Fingers move a charcoal grill's air lever by this small grip while the fire burns. It lies on the lever's top face and pivots about an upright 4 mm rivet, 211 mm from the grill's axis; the drum's wall is at 200 mm. For packing it folds along the drum and must stay within 225 mm of the axis. In use it swings out by 40°, until its heel meets a 3 mm peg, 1.2 mm high, standing on the lever about 7.5 mm inboard of the rivet. The held end should then be at least 40 mm from the hot drum. A careless hand may press the tip down with 50 N, and the lever, 12 mm wide, supports the grip only near the pivot. It is exposed to weather; 20,000 are needed a year.

Straight, a grip this long would stand away from the drum at one end, so it is an arc with a centre line of 211 mm radius. Folded, it hugs the wall and stays within about 217 mm. It reaches 67 mm from the pivot, which brings the tip some 43 mm clear of the drum when swung out.

Under the 50 N push it bends over the lever's edge, about 60 mm from the tip. At 10.5 × 3 mm that is 3,000 / 15.75 = 190 MPa. That would be close to yield in soft stainless, so it is blanked from hard-rolled 301.

The heel runs 6 mm past the pivot. Its 2.5 mm corner starts 3.5 mm out, so the peg still bears on the side and not on the corner. The other corners are rounded alike for the fingers.

The 4.3 mm hole leaves 3.1 mm of metal on each side, about one thickness. Punching could bulge that edge, so the hole is drilled. A black heat-proof coat finishes it.

The model, in FreeCAD:

```python
"""Grip. Curved to lie along the drum when folded.

The origin is on the rivet's axis, at the lever's top face, not on the grill's axis.
"""

from math import cos, sin
import FreeCAD as App
import Part
from FreeCAD import Vector

RIVET_D = 4
LEVER_NOSE = 6
GRIP_PIVOT_R, GRIP_L, GRIP_W, GRIP_T, GRIP_CORNER = 211, 67, 10.5, 3, 2.5
PIVOT_PLAY = 0.3


def arc_point(offset, length):
    """Point at a length along the grip's centre arc, offset outward from it."""
    r, a = GRIP_PIVOT_R + offset, length / GRIP_PIVOT_R
    return Vector(r * cos(a) - GRIP_PIVOT_R, r * sin(a), 0)


outer_tail = arc_point(GRIP_W / 2, -GRIP_L)
outer_nose = arc_point(GRIP_W / 2, LEVER_NOSE)
inner_nose = arc_point(-GRIP_W / 2, LEVER_NOSE)
inner_tail = arc_point(-GRIP_W / 2, -GRIP_L)

outline = Part.Wire([
    Part.Arc(outer_tail, Vector(GRIP_W / 2, 0, 0), outer_nose).toShape(),
    Part.LineSegment(outer_nose, inner_nose).toShape(),
    Part.Arc(inner_nose, Vector(-GRIP_W / 2, 0, 0), inner_tail).toShape(),
    Part.LineSegment(inner_tail, outer_tail).toShape(),
])
grip = Part.Face(outline).extrude(Vector(0, 0, GRIP_T))
corners = [e for e in grip.Edges if e.BoundBox.ZLength > GRIP_T / 2]
grip = grip.makeFillet(GRIP_CORNER, corners)
grip = grip.cut(Part.makeCylinder((RIVET_D + PIVOT_PLAY) / 2, GRIP_T + 2, Vector(0, 0, -1)))

result = grip
Part.show(result)
```
